Two upright webs stiffen the welded base of a mobile robot lengthways; we need 400 a year. Datum: the floor plate's top, under the drive axle; x forward, z up.

The web stands on the floor plate between cross plates at x ±250. It passes under cross beams (x ±224 outward, underside z 212) and supports a lid at z 224 between them.

Through it pass:
- a battery in its welded tray: x 95 to 250, z 19 to 174
- a wheel motor with its swing: x −46 to 32, z 12 to 102, with two thin leads returning on its −x side in about 30 mm
- a 25 mm shaft at x −175, z 57
- a cable bundle, 110 × 35, at x −158, z 105

It carries a motor controller (four M4, 142 × 54 about x −75, z 179) and a cable duct with its own M4 threads at x ±180, z 195.

Bending is up to 0.2 kN m per web. Indoors, dry.

The web has to be stiff and yet let nearly everything through, so it is a flat 8 mm S235 plate. A laser cuts its large openings in one go, and it is welded in place.

The top is stepped. The middle 447 mm rises to the lid at z 224, and the ends stop at 212 under the beams, with 0.5 mm of gap for fitting.

The battery's opening runs out at the end. It leaves 3 mm beside the tray, 4 mm over the pack, and a strip at least 34 mm high above. That strip and the floor plate lie about 200 mm apart, so 0.2 kN m puts some 1 kN into it: 4 MPa. Local bending beside the openings comes on top.

The motor's opening spans x −82 to 45 and z 8 to 107. That keeps about 4 mm from the swinging motor and leaves room for its leads. The shaft gets a 30 mm hole, since it isn't carried here. The cable window is 124 × 44 with R12 corners. The controller's M4 threads are tapped straight into the plate.

The model, in FreeCAD:

```python
"""Spine web, drawn flat: x is forward, y is up from the floor plate's top, and the thickness lies evenly about z = 0."""

import FreeCAD as App
import Part
from FreeCAD import Vector

SHELL_Z = 28
SHELL_H = 232
SHELL_T = 3
LEDGE_Z = SHELL_Z + SHELL_H - SHELL_T
CLEARANCE = 25
FLOOR_T = 8
WEB_T = 8
WEB_WINDOW, WINDOW_X, WINDOW_Z = (124, 44, 12), -158, 138  # for cables
MOTOR_WINDOW = (-82, 41, 45, 140, 8)  # the wheel motor and its leads
BULKHEAD_X = 254
CROSS_BEAM = (60, 636, 12)
BATTERY_X = 172.5
TRAY_W = 155
TRAY_Z = 52
FLOOR_Z = CLEARANCE + FLOOR_T
BEAM_UNDER = LEDGE_Z - CROSS_BEAM[2]
BAY_X = BULKHEAD_X - WEB_T / 2
WHEEL_D = 180
ROCKER_REACH = 175
PIVOT_D = 25
AXLE_Z = WHEEL_D / 2
PIVOT_X = -ROCKER_REACH  # the 25 mm shaft
DRIVE = (130, 70)  # length, width
CASE_EAR = 12
DUCT_Z = 228
DUCT_HOLES = 360
CLEAR = {3: 3.4, 4: 4.5, 5: 5.5, 6: 6.6, 8: 9, 10: 11, 12: 12.5}
NEAR, FAR = -1, 1
WHEEL_DRIVE_X, WHEEL_DRIVE_Z = -75, 212


def both(*values):
    return [s * v for v in values for s in (NEAR, FAR)]


def grid(wide, high, x=0, y=0):
    return [(x + u / 2, y + v / 2) for u in both(wide) for v in both(high)]


def case_holes(case):
    length, width = case
    return grid(length + CASE_EAR, width - 16)


def holes(d, points):
    return [Part.makeCylinder(d / 2, WEB_T, Vector(x, y, -WEB_T / 2)) for x, y in points]


def panel(x0, y0, x1, y1, corner=0):
    box = Part.makeBox(x1 - x0, y1 - y0, WEB_T, Vector(x0, y0, -WEB_T / 2))
    if corner:
        box = box.makeFillet(corner, [e for e in box.Edges if e.BoundBox.ZLength > WEB_T / 2])
    return box


def windows(size, points):
    w, h, corner = size
    return [panel(x - w / 2, y - h / 2, x + w / 2, y + h / 2, corner) for x, y in points]


# heights count from the ground, 33 below the floor plate's top
web = panel(-BAY_X, FLOOR_Z, BAY_X, BEAM_UNDER)
web = web.fuse(panel(CROSS_BEAM[0] / 2 - BULKHEAD_X + 0.5, FLOOR_Z, BULKHEAD_X - CROSS_BEAM[0] / 2 - 0.5, LEDGE_Z))
web = web.removeSplitter()

cuts = [panel(BATTERY_X - TRAY_W / 2 - 3, TRAY_Z, BAY_X + 20, 211, 4)]  # battery
cuts.append(panel(*MOTOR_WINDOW))
cuts += windows(WEB_WINDOW, [(WINDOW_X, WINDOW_Z)])
cuts += holes(PIVOT_D + 5, [(PIVOT_X, AXLE_Z)])
cuts += holes(4, [(WHEEL_DRIVE_X + u, WHEEL_DRIVE_Z + v) for u, v in case_holes(DRIVE)])
cuts += holes(CLEAR[4], [(x, DUCT_Z) for x in both(DUCT_HOLES / 2)])
for tool in cuts:
    web = web.cut(tool)

result = web.translated(Vector(0, -FLOOR_Z, 0))
Part.show(result)
```
